In a drone's outrunner motor this part joins the spinning magnet ring to the shaft and the propeller hub. Take the shaft flange's top face as zero height: the flange is 32 mm across with a 10 mm pilot and four M4 threads at (±8, ±8), and the propeller hub bears 3 mm higher on a 36 mm circle, held by the same screws; the ends of its two M6 blade pivots, 35 mm from the axis, hang down to 1.7 mm above zero. The magnet ring, 101 mm inside and 104 mm outside, ends 9 mm below zero, and its magnets run only 0.5 mm from the stator. Fixed coils reach the same height out to a radius of 46 mm. It passes 11 N m, turns at up to 4,200 rpm in spray, and must let cooling air through; 1,200 a year.

A 0.5 mm air gap leaves little for runout, so the bell is turned, with the pilot bore and the magnet ring's spigot cut in one chucking. 6061-T6 keeps the rotating mass low. The anodising is masked where fits matter.

The spigot is 100.94 mm across and 2.5 mm long, a close fit for gluing in the ring. The middle is a flat 3 mm web, clamped between hub and flange, so the propeller's thrust goes through the screws into the shaft and doesn't bend the roof. From there the roof slopes down to the rim, about 2.5 mm thick there, and clears the coils by about 5 mm and the blade pivots' ends by almost 0.7 mm.

Sixteen vents, 4 mm high, are cut through the 3 mm side wall with a 20 mm keyseat cutter. At the outside they leave posts almost 4 mm wide. The torque puts 11 / 0.0505 = 218 N on all sixteen together, under 14 N each.

The part in CadQuery (millimetres):

```python
"""Motor bell; the shaft flange's top face is at z = 89."""

import cadquery as cq

SIDES = (1, -1)
CLEAR = {3: 3.4, 4: 4.5, 5: 5.5, 6: 6.6, 8: 9}
MOTOR_D = 104
RING_TO = 80
RING_BORE = 101
BELL_SPIGOT, BELL_BORE, BELL_SIDE_Z, BELL_TOP, BELL_FLAT_D = 2.5, 98, 87, 92, 40
BELL_UNDER_Z, BELL_SEAT_Z = 85, 89
VENTS, VENT_Z, VENT_H, VENT_CUTTER, VENT_R = 16, 81, 4, 20, 57
PILOT_D = 10
HUB_SCREWS = [(x, s * 8) for x in (8, -8) for s in SIDES]


def turned(profile):
    """Revolves (radius, place along the axis) corners."""
    return cq.Workplane("XZ").polyline(profile).close().revolve(360, (0, 0), (0, 1))


def bell_outside():
    spigot = RING_BORE / 2 - 0.03
    return [(spigot, RING_TO - BELL_SPIGOT), (spigot, RING_TO), (MOTOR_D / 2, RING_TO), (MOTOR_D / 2, BELL_SIDE_Z - 1), (MOTOR_D / 2 - 1.5, BELL_SIDE_Z + 0.3), (BELL_FLAT_D / 2, BELL_TOP)]


def bell_inside():
    return [(PILOT_D / 2, BELL_SEAT_Z), (BELL_FLAT_D / 2, BELL_SEAT_Z), (BELL_BORE / 2, BELL_UNDER_Z), (BELL_BORE / 2, RING_TO - BELL_SPIGOT)]


vents = (
    cq.Workplane("XY", origin=(0, 0, VENT_Z))
    .polarArray(VENT_R, 0, 360, VENTS)
    .circle(VENT_CUTTER / 2)
    .extrude(VENT_H)
)

result = (
    turned([*bell_outside(), (PILOT_D / 2, BELL_TOP), *bell_inside()])
    .cut(vents)
    .copyWorkplane(cq.Workplane("XY", origin=(0, 0, BELL_TOP)))
    .pushPoints(HUB_SCREWS)
    .hole(CLEAR[4], BELL_TOP - BELL_SEAT_Z)
)
```
